This body guides a pneumatic gripper's two jaws, forms its cylinder and hangs from a robot. 400 a year. Datum: centre of the finger side; x is jaw travel, z up.
- Jaws: T-slides, flange 29.93 wide, z 11.54 to 26.47, neck 19.4; reach x ±75; 2.1 kN at each flange end.
- Wedge: z 2 to 26 over its stroke, with lugs 11.91x39; 14 mm rod, seal 14x18.5x4.
- Oval piston for a 72x48 bore, underside z 30.5 to 43.5, 8 bar; magnets at (±13, -18) for 4 mm switches.
- Rear cover: seat z 57, 67x60, ears 95x29, M5 at (±40.5, ±7.5), air at (±29.5, -23).
- Red cover: 43x56, sunk 1.5, M3 at (±15.5, ±22.5).
- Adapter: z 62, M8 or M6 at (±41, ±22.5), 12 mm sleeves; side screws x ±41, z 32.
- Switch holders: faces x ±49, M3 at y ±7.5, z 43.5; switches x ±57.5.
- Front: two G1/8, one M5 grease port.

Steel jaws slide directly in this body, so it needs a hard surface on a light metal: 7075-T6, milled from bar, hard anodised, then lapped in the slot and polished in the bore. At 400 a year a casting die would save little, since slot and bore need machining anyway.

The guide block is 151 mm long, so that jaws reaching x 75 stay supported. The cylinder block above is only 100 mm long; its shoulders leave room for the switch holders.

A 4 mm partition parts bore and slot. Away from the rod and the wedge's ways, a strip of it across the 30 mm slot sees 0.8 x 30² / (2 x 4²) = 23 MPa at 8 bar. A boss on it holds the rod seal.

No piston seal may cross a hole. Closing air therefore enters through a crescent 1.5 mm high at the bore's floor, and opening air goes up to the rear cover. The bore's mouth flares at 20 degrees to ease the seals in. Beside the switch grooves 1.4 mm of wall remains, and 0.9 mm at the flared mouth.

The model, in CadQuery:

```python
"""Housing."""

import math
import cadquery as cq

M3 = (3, 0.5, 2.5)
M5 = (5, 0.8, 4.2)
M8 = (8, 1.25, 6.8)
G1_8 = (9.728, 0.907, 8.8)  # ISO 228 pipe thread
LEAD = 0.3  # lead-in chamfer of the seats for rod seal and sleeves
LENGTH, WIDTH, HEIGHT = 151, 60, 62
GUIDE_H = 35
BEVEL, BEVEL_ANGLE, BEVEL_R = 5, 30, 5  # upright corners of the guide block
GUIDE_EDGE = 1  # chamfer round the finger side
BLOCK_L, BLOCK_R = 100, 6.5
BLOCK_W = WIDTH + 0.2  # its corner rounds run out in the side faces
SHOULDER_R = 8
SLOT_W, SLOT_NECK = 30, 20.6
SLOT_LIP, SLOT_FLOOR = 11.5, 26.5
SLOT_MOUTH = 0.7  # chamfer at both ends
WAY_T, WAY_W, WAY_R, WAY_LEAD = 12, 48, 4.5, 0.5  # upright ways across the T-slot
BORE_L, BORE_W = 72, 48  # oval, polished to Ra 0.2 after hard anodising
BORE_LEAD, BORE_LEAD_ANGLE = 1.5, 20  # eases the seals in
PARTITION = 4
BORE_FLOOR = SLOT_FLOOR + PARTITION
GLAND_D, GLAND_TOP, ROD_HOLE = 22, BORE_FLOOR + 3, 14.5
ROD_GROOVE_D = 18.5
ROD_GROOVE_W = 4.5
ROD_GROOVE_Z = SLOT_FLOOR + 1
ROD_MOUTH = 16.5
COVER_L, COVER_T, COVER_PLAY = 67, 5, 0.1
COVER_Z = HEIGHT - COVER_T
EAR_L, EAR_W, EAR_R = 95, 29, 5  # ears for its screws
COVER_SCREWS = [(sx * 40.5, sy * 7.5) for sx in (-1, 1) for sy in (-1, 1)]
COVER_THREAD = 8.2
LID_L = 43
LID_W = 56
LID_R = 6
LID_SUNK, LID_PLAY, LID_THREAD = 1.5, 0.4, 7
LID_SCREWS = [(sx * 15.5, sy * 22.5) for sx in (-1, 1) for sy in (-1, 1)]
MOUNT_X, MOUNT_Y = 41, 22.5
MOUNTS = [(sx * MOUNT_X, sy * MOUNT_Y) for sx in (-1, 1) for sy in (-1, 1)]
MOUNT_BORE_D = 10.5
MOUNT_BORE, MOUNT_THREAD = 40, 16
BODY_SLEEVES = [(-MOUNT_X, -MOUNT_Y), (MOUNT_X, MOUNT_Y)]
CROSS_Z, CROSS_BORE_D = 32, 13
CROSS_D, CROSS_BORE = 6.8, 13.5
BODY_SLEEVE = (12, 8.4, 5)
BODY_SEAT = 3
PORT_X, PORT_Z = 31, 47  # G1/8
PORT_THREAD, PORT_DEPTH = 7.5, 9  # for fittings with a stud of 6
DUCT_X, DUCT_Y, DUCT_D = 29.5, -23, 3  # upright drillings behind the ports, up to the rear cover
DUCTS = [(-DUCT_X, DUCT_Y), (DUCT_X, DUCT_Y)]
DUCT_ENDS = [PORT_Z - 1, BORE_FLOOR + 0.5]
DUCT_SEAT_D = 7
DUCT_SEAT = 0.75
INLET_D, INLET_H, INLET_REACH = 16, 1.5, 5.5  # crescent from the bore's floor to the right drilling, below the piston's guide band and seal
PURGE_Z = 13  # plugged M5 port for grease or purge air, which opens into the front way
GROOVE_X, GROOVE_END, GROOVE_W = 13, 13.5, 2.5
GROOVE_D, GROOVE_Y = 4.2, -27.5
HOLDER_X = BLOCK_L / 2 - 1
HOLDER_SEAT_W, HOLDER_SEAT_TOP, HOLDER_SEAT_R = 39, 54, 4.5
HOLDER_SCREW_Y = 7.5
HOLDER_SCREW_Z = 43.5
HOLDER_THREAD = 5.5
SWITCH_X, SWITCH_D = 57.5, 8.5
END_HOLE_Z = 30  # M3, for a dust cover
END_THREAD = 6
UP, DOWN, FRONT, BACK = (0, 0, 1), (0, 0, -1), (0, -1, 0), (0, 1, 0)


def level(spots, z):
    return [(x, y, z) for x, y in spots]


def pair(x, y, z):
    return [(-x, y, z), (x, y, z)]


def hole(body, mouths, out, d, depth, lead=0.0, point=False):
    """Holes in a face that looks along out, with a chamfer at the mouth or a drill's point at the end."""
    out = cq.Vector(*out)
    starts = [cq.Vector(*mouth) for mouth in mouths]
    drills = [cq.Solid.makeCylinder(d / 2, depth, start - out * depth, out) for start in starts]
    body = body.cut(cq.Compound.makeCompound(drills))
    if lead:
        leads = [cq.Solid.makeCone(d / 2, d / 2 + lead, lead, start - out * lead, out) for start in starts]
        body = body.cut(cq.Compound.makeCompound(leads))
    if point:
        tip = 0.3 * d
        points = [cq.Solid.makeCone(0, d / 2, tip, start - out * (depth + tip), out) for start in starts]
        body = body.cut(cq.Compound.makeCompound(points))
    return body


def drilled(thread, depth):
    """Depth of the tap drill under a blind thread."""
    return depth + 2.5 * thread[1]


def tapped(body, mouths, out, thread, depth):
    body = hole(body, mouths, out, thread[2], drilled(thread, depth), point=True)
    return hole(body, mouths, out, thread[0], depth)


def rounded(corners, z, height):
    """An upright prism through corners (x, y, radius)."""
    prism = cq.Workplane("XY", origin=(0, 0, z)).polyline([c[:2] for c in corners]).close().extrude(height)
    for x, y, r in corners:
        if r:
            prism = prism.edges(cq.selectors.NearestToPointSelector((x, y, z + height / 2))).fillet(r)
    return prism


def rounded_box(length, width, r, z, height):
    """A box that stands on z, with rounded upright edges."""
    return (
        cq.Workplane("XY", origin=(0, 0, z))
        .box(length, width, height, centered=(True, True, False))
        .edges("|Z")
        .fillet(r)
    )


def quartered(corners):
    """The corners of one quarter, anticlockwise, mirrored into all four."""
    half = corners + [(-x, y, r) for x, y, r in corners[::-1]]
    return half + [(-x, -y, r) for x, y, r in half]


def guide_outline():
    run = BEVEL / math.tan(math.radians(BEVEL_ANGLE))
    return quartered([(LENGTH / 2, WIDTH / 2 - BEVEL, BEVEL_R), (LENGTH / 2 - run, WIDTH / 2, BEVEL_R)])


def cover_outline(play=0.0, width=WIDTH):
    return quartered([(EAR_L / 2 + play, EAR_W / 2 + play, EAR_R + play), (COVER_L / 2 + play, EAR_W / 2 + play, EAR_R - play), (COVER_L / 2 + play, width / 2, 0)])


def slot_section(width, neck, low, lip, top):
    """The T of the guide, across and up."""
    half = [(neck / 2, low), (neck / 2, lip), (width / 2, lip), (width / 2, top)]
    return half + [(-y, z) for y, z in half[::-1]]


def inlet_centre():
    """The middle of the crescent that reaches from the bore's round end toward the right drilling."""
    end = cq.Vector((BORE_L - BORE_W) / 2, 0)
    spot = end + (cq.Vector(DUCT_X, DUCT_Y) - end).normalized() * (BORE_W / 2 + INLET_REACH - INLET_D / 2)
    return spot.x, spot.y


# Cylinder block on its shoulders, trimmed to the guide block's outline
housing = (
    cq.Workplane("XY")
    .box(LENGTH + 20, WIDTH + 4 * SHOULDER_R, GUIDE_H, centered=(True, True, False))
    .union(rounded_box(BLOCK_L, BLOCK_W, BLOCK_R, GUIDE_H, HEIGHT - GUIDE_H))
    .edges(
        cq.selectors.BoxSelector(
            (-BLOCK_L / 2 - 1, -BLOCK_W / 2 - 1, GUIDE_H - 0.1),
            (BLOCK_L / 2 + 1, BLOCK_W / 2 + 1, GUIDE_H + 0.1),
        )
    )
    .fillet(SHOULDER_R)
    .intersect(rounded(guide_outline(), 0, HEIGHT))
    .faces("<Z")
    .edges()
    .chamfer(GUIDE_EDGE)
)

# T-slot with chamfered mouths, and the recess of the red cover
housing = housing.cut(
    cq.Workplane("YZ")
    .polyline(slot_section(SLOT_W, SLOT_NECK, -1, SLOT_LIP, SLOT_FLOOR))
    .close()
    .extrude(LENGTH, both=True)
)
for side in (-1, 1):
    sections = []
    for inward, flare in ((0, SLOT_MOUTH), (SLOT_MOUTH, 0)):
        x = side * (LENGTH / 2 - inward)
        section = slot_section(SLOT_W + 2 * flare, SLOT_NECK + 2 * flare, -1, SLOT_LIP - flare, SLOT_FLOOR + flare)
        sections.append(cq.Wire.makePolygon([cq.Vector(x, y, z) for y, z in section], close=True))
    housing = housing.cut(cq.Solid.makeLoft(sections, True))
housing = housing.cut(rounded_box(LID_L + 2 * LID_PLAY, LID_W + 2 * LID_PLAY, LID_R + LID_PLAY, 0, LID_SUNK))
housing = tapped(housing, level(LID_SCREWS, LID_SUNK), DOWN, M3, LID_THREAD)

# Ways of the wedge's lugs, with their lead-in
housing = housing.cut(rounded_box(WAY_T, WAY_W, WAY_R, 0, SLOT_FLOOR))
way = cq.Sketch().rect(WAY_T, WAY_W).vertices().fillet(WAY_R)
way_mouth = cq.Sketch().rect(WAY_T + 2 * WAY_LEAD, WAY_W + 2 * WAY_LEAD).vertices().fillet(WAY_R + WAY_LEAD)
housing = housing.cut(
    cq.Workplane("XY", origin=(0, 0, LID_SUNK))
    .placeSketch(way_mouth, way.moved(cq.Location((0, 0, WAY_LEAD))))
    .loft()
)

# Recess of the rear cover, oval bore, boss and groove of the rod seal
housing = housing.cut(rounded(cover_outline(COVER_PLAY, WIDTH + 2), COVER_Z, COVER_T))
housing = housing.cut(
    cq.Workplane("XY", origin=(0, 0, BORE_FLOOR)).slot2D(BORE_L, BORE_W).extrude(COVER_Z - BORE_FLOOR)
)
bore_flare = BORE_LEAD * math.tan(math.radians(BORE_LEAD_ANGLE))
housing = housing.cut(
    cq.Workplane("XY", origin=(0, 0, COVER_Z - BORE_LEAD))
    .slot2D(BORE_L, BORE_W)
    .workplane(offset=BORE_LEAD)
    .slot2D(BORE_L + 2 * bore_flare, BORE_W + 2 * bore_flare)
    .loft(ruled=True)
)
housing = housing.union(
    cq.Workplane("XY", origin=(0, 0, BORE_FLOOR)).circle(GLAND_D / 2).extrude(GLAND_TOP - BORE_FLOOR)
)
housing = hole(housing, [(0, 0, SLOT_FLOOR)], DOWN, ROD_HOLE, GLAND_TOP - SLOT_FLOOR)
housing = hole(housing, [(0, 0, SLOT_FLOOR)], DOWN, ROD_MOUTH, ROD_GROOVE_Z - SLOT_FLOOR, LEAD)
housing = hole(housing, [(0, 0, ROD_GROOVE_Z)], DOWN, ROD_GROOVE_D, ROD_GROOVE_W)
housing = tapped(housing, level(COVER_SCREWS, COVER_Z), UP, M5, COVER_THREAD)

# Air: ports, upright drillings with their O-ring seats, crescent into the bore, purge port
housing = hole(housing, pair(PORT_X, -WIDTH / 2, PORT_Z), FRONT, G1_8[2], PORT_DEPTH)
housing = hole(housing, pair(PORT_X, -WIDTH / 2, PORT_Z), FRONT, G1_8[0], PORT_THREAD)
housing = hole(housing, level(DUCTS, COVER_Z), UP, DUCT_SEAT_D, DUCT_SEAT)
for mouth, end in zip(level(DUCTS, COVER_Z), DUCT_ENDS):
    housing = hole(housing, [mouth], UP, DUCT_D, COVER_Z - end, point=True)
housing = housing.cut(
    cq.Workplane("XY", origin=(*inlet_centre(), BORE_FLOOR)).circle(INLET_D / 2).extrude(INLET_H)
)
housing = hole(housing, [(0, -WIDTH / 2, PURGE_Z)], FRONT, M5[0], (WIDTH - WAY_W) / 2 + WAY_R)

# Mounting holes, upright and across
housing = hole(housing, level(MOUNTS, 0), DOWN, MOUNT_BORE_D, MOUNT_BORE)
housing = hole(housing, level(MOUNTS, HEIGHT), UP, M8[2], HEIGHT - MOUNT_BORE)
housing = hole(housing, level(MOUNTS, HEIGHT), UP, M8[0], MOUNT_THREAD)
housing = hole(housing, level(BODY_SLEEVES, HEIGHT), UP, BODY_SLEEVE[0], BODY_SEAT, LEAD)
housing = hole(housing, pair(MOUNT_X, -WIDTH / 2, CROSS_Z), FRONT, CROSS_D, WIDTH)
housing = hole(housing, pair(MOUNT_X, -WIDTH / 2, CROSS_Z), FRONT, CROSS_BORE_D, CROSS_BORE)
housing = hole(housing, pair(MOUNT_X, WIDTH / 2, CROSS_Z), BACK, BODY_SLEEVE[0], BODY_SEAT, LEAD)

# C-slots for the magnetic switches
housing = hole(housing, pair(GROOVE_X, GROOVE_Y, COVER_Z), UP, GROOVE_D, COVER_Z - GROOVE_END - GROOVE_W, point=True)
housing = housing.cut(
    cq.Workplane("XZ", origin=(0, GROOVE_Y, 0))
    .pushPoints([(side * GROOVE_X, (GROOVE_END + HEIGHT) / 2) for side in (-1, 1)])
    .slot2D(HEIGHT - GROOVE_END, GROOVE_W, 90)
    .extrude(WIDTH / 2 + GROOVE_Y)
)

# Both ends: seat and threads of the switch holder, the switch's hole, thread for a dust cover
for side in (-1, 1):
    out = (side, 0, 0)
    housing = housing.cut(
        cq.Workplane("YZ", origin=(side * HOLDER_X, 0, (GUIDE_H + HOLDER_SEAT_TOP) / 2))
        .rect(HOLDER_SEAT_W, HOLDER_SEAT_TOP - GUIDE_H)
        .extrude(side * 2 * SHOULDER_R)
        .edges("|X")
        .fillet(HOLDER_SEAT_R)
    )
    housing = tapped(housing, [(side * HOLDER_X, y, HOLDER_SCREW_Z) for y in (-HOLDER_SCREW_Y, HOLDER_SCREW_Y)], out, M3, HOLDER_THREAD)
    housing = tapped(housing, [(side * LENGTH / 2, 0, END_HOLE_Z)], out, M3, END_THREAD)
housing = hole(housing, pair(SWITCH_X, 0, GUIDE_H), UP, SWITCH_D, GUIDE_H - SLOT_FLOOR)

result = housing
```
